One lamp lead must cross the rear of a transfer cart, above two casters that swing freely. Design its guard. Sizes are from the cart's centreline (y) and the floor (z).

- The lead is 5 mm thick and comes with a plug of about 15 mm. It leaves a junction box whose end is at y -548 and goes to a lamp at y 760.
- Leave room at both ends for the lead to bend.
- A vertical steel plate crosses the cart here. Its flat rear face is free from z 375 to 525, and the guard can be fixed to it.
- The swinging forks reach up to z 363 when the beam that carries them rocks; the deck is at z 525.
- Stock slit grommets line the ends; they push into a 28 mm round hole and have a 32 mm flange and a 24 mm opening.
- Wet, dusty floor; no load but the lead and knocks.
- Yearly need: 120.

A sagging lead would drop into the forks, so it needs support along the whole crossing, not clips at intervals. A sawn steel tube of 32 x 2 mm does that and needs only its ends deburred, as the lead is drawn in over them before the grommets go in. It is S235, so it welds straight to the plate.

The 28 mm bore passes the plug with plenty of room and takes the stock grommets, which cover the sawn edges. The tube is 1,200 mm long, from y -520 to 680. That leaves 28 mm to the junction box and 80 mm to the lamp's line, enough for a 5 mm lead to turn. Fixed at z 425, its underside stays 46 mm above the forks.

CAD program (build123d, mm):

```python
"""Rear conduit. Here z runs along the tube, across the cart: z = 0 is the end at y 680, and z = 1200 the end at y -520."""

from build123d import *

DUCT_D, DUCT_WALL = 32, 2  # the bore passes each lead with its plug on
POWER_DUCT_X = (90, 1120)
SIDE_DUCT_X = (-1010, 1490)
REAR_DUCT_Y = (-520, 680)
POWER_DUCT_L, SIDE_DUCT_L, REAR_DUCT_L = (end - start for start, end in (POWER_DUCT_X, SIDE_DUCT_X, REAR_DUCT_Y))
length = REAR_DUCT_L

with BuildPart() as tube:
    with BuildSketch():
        Circle(DUCT_D / 2)
        Circle(DUCT_D / 2 - DUCT_WALL, mode=Mode.SUBTRACT)
    extrude(amount=length)

result = tube.part
```
